This is the top member of a rack door that carries a loaded drawer on its rails. The door is a welded steel frame, 100 mm thick, and its top is at 2,010 mm.

Measure from the hinge end. Two 100 mm square uprights stand under the member, centred at 50 and 732.5. At 1,365 it meets the face of a full-height channel that closes the frame. A hinge lug of 20 mm plate is welded to its inner face at the hinge end. The hinge pin is 10 mm beyond the end and 90 mm inward of the frame's middle plane.

If the upper hinge carries alone, the pin loads the lug with 10 kN vertically. Indoors, painted, 60 a year.

The hinge load hardly bends this member, because an upright stands right under the lug. It twists it: 10 kN x 90 mm = 900 N m. A closed tube is the right shape for that. In 100 x 50 x 4 the shear stress is only about 25 MPa, so S235 will do.

The 100 mm side lies flat and matches the frame's thickness, so uprights and channel weld on flush. With 50 mm of height, the inner face keeps a flat of 34 mm between its rounded corners, which takes the 20 mm lug and its welds.

It is stock tube sawn square to 1,365, with no holes. The end at the hinge stays open.

The part in build123d (millimetres):

```python
"""Door head, lying along x with its middle at the origin and z up; the hinge end is at x = 682.5."""

from build123d import *

def pair(half, middle=0):
    return middle - half, middle + half


UPRIGHT = 100
DOOR_TUBE = (100, 50, 4)
DOOR_X = (3000, 4465)


def outline(corners):
    """A polygon; a corner (x, y, r) is rounded."""
    with BuildSketch() as sketch:
        with BuildLine():
            Polyline(*[c[:2] for c in corners], close=True)
        make_face()
        for radius in {c[2] for c in corners if len(c) > 2}:
            spots = [Vector(c[:2]) for c in corners if c[2:] == (radius,)]
            fillet([v for v in sketch.vertices() if any((Vector(v) - s).length < 0.001 for s in spots)], radius)
    return sketch.sketch


def rectangle(xs, ys, r=None):
    return [(x, y, r) if r else (x, y) for x, y in ((xs[0], ys[0]), (xs[1], ys[0]), (xs[1], ys[1]), (xs[0], ys[1]))]


def prism(corners, length, plane=Plane.XY, voids=(), mode=Mode.ADD):
    with BuildSketch(plane) as section:
        add(outline(corners))
        for void in voids:
            add(outline(void), mode=Mode.SUBTRACT)
    extrude(section.sketch, length, dir=plane.z_dir, mode=mode)


def tube(size, length, plane):
    """EN 10219 hollow section; size is (width, height, wall)."""
    w, h, wall = size
    prism(rectangle(pair(w / 2), pair(h / 2), 2 * wall), length, plane, [rectangle(pair(w / 2 - wall), pair(h / 2 - wall), wall)])


DOOR_BAR_L = DOOR_X[1] - DOOR_X[0] - UPRIGHT
size = DOOR_TUBE
length = DOOR_BAR_L
plane = Plane.YZ
edge_break = 0

with BuildPart() as piece:
    tube(size, length, plane.offset(-length / 2))
    if edge_break:
        chamfer(piece.faces().filter_by(plane).edges(), edge_break)

result = piece.part
```
